An operator watches a sample bottle fill with acid through a window in a plastic door. The pane closes that window from inside. All places are from the window's middle.
- Window: 110 wide, 230 high, corner radius 10.
- The door has six blind pilot holes of 2.3 mm for 2.9 mm tapping screws with 5.5 mm heads, at x ±64 and heights -124, 0 and +124.
- A 2 mm closed-cell foam gasket lies between pane and door and should be squeezed to about 1.3.
- Free room on the door's inside: 90 to either side, 160 up and down, 10 deep with gasket and screw heads.
- Water jets, 125 Pa suction, splashes of hydrofluoric and hydrochloric acid.
- Quantity: 60 a year.

Hydrofluoric acid rules out glass, which it etches until nobody can see through it. Clear PVC sheet resists these acids and is cheap to rout, with its protective film left on until assembly.

The pane is 146 x 266 mm, so it laps the window by 18 mm on every side. That puts the screws in the middle of the lap, 9 mm from either edge, with sealing foam on both sides of them. The corners have a 10 mm radius.

Suction loads it with only 125 Pa x 0.11 x 0.23 m = 3 N. Thickness is decided by the gasket instead: the sheet must press the foam evenly between screws up to 128 mm apart. I take 5 mm. With 1.3 of gasket and a 2.4 screw head that makes 8.7, inside the 10 mm available.

The holes are 3.5 for 2.9 screws, which leaves the plastic room to grow.

CAD program (OpenSCAD, mm):

```openscad
// Window pane. The origin is the door's middle, 10 below the window's middle; y is up, and z = 0 is the face on the gasket.

$fn = 96;

WINDOW_W = 110;
WINDOW_H = 230;
WINDOW_R = 10;
WINDOW_UP = 10;
PANE_LAP = 18;
PANE_T = 5;
PANE_HOLE = 3.5;
PANE_SCREWS = [
    for (sx = [-1, 1], k = [-1, 0, 1])
        [sx * (WINDOW_W + PANE_LAP) / 2, WINDOW_UP + k * (WINDOW_H + PANE_LAP) / 2]
];
eps = 0.01;

// Round bosses or holes between two heights.
module rod(d, start, end, at = [[0, 0]]) {
    for (p = at)
        translate([p[0], p[1], start])
            cylinder(d = d, h = end - start);
}

// Rectangular pads or pockets with corner radius r.
module slab(w, h, start, end, at = [[0, 0]], r = 0) {
    for (p = at)
        translate([p[0], p[1], start])
            linear_extrude(height = end - start)
                offset(r = r)
                    square([w - 2 * r, h - 2 * r], center = true);
}

module window_sheet(thickness) {
    difference() {
        slab(WINDOW_W + 2 * PANE_LAP, WINDOW_H + 2 * PANE_LAP, -thickness, 0, [[0, WINDOW_UP]], WINDOW_R);
        rod(PANE_HOLE, -thickness - eps, eps, PANE_SCREWS);
    }
}

window_sheet(PANE_T);
```
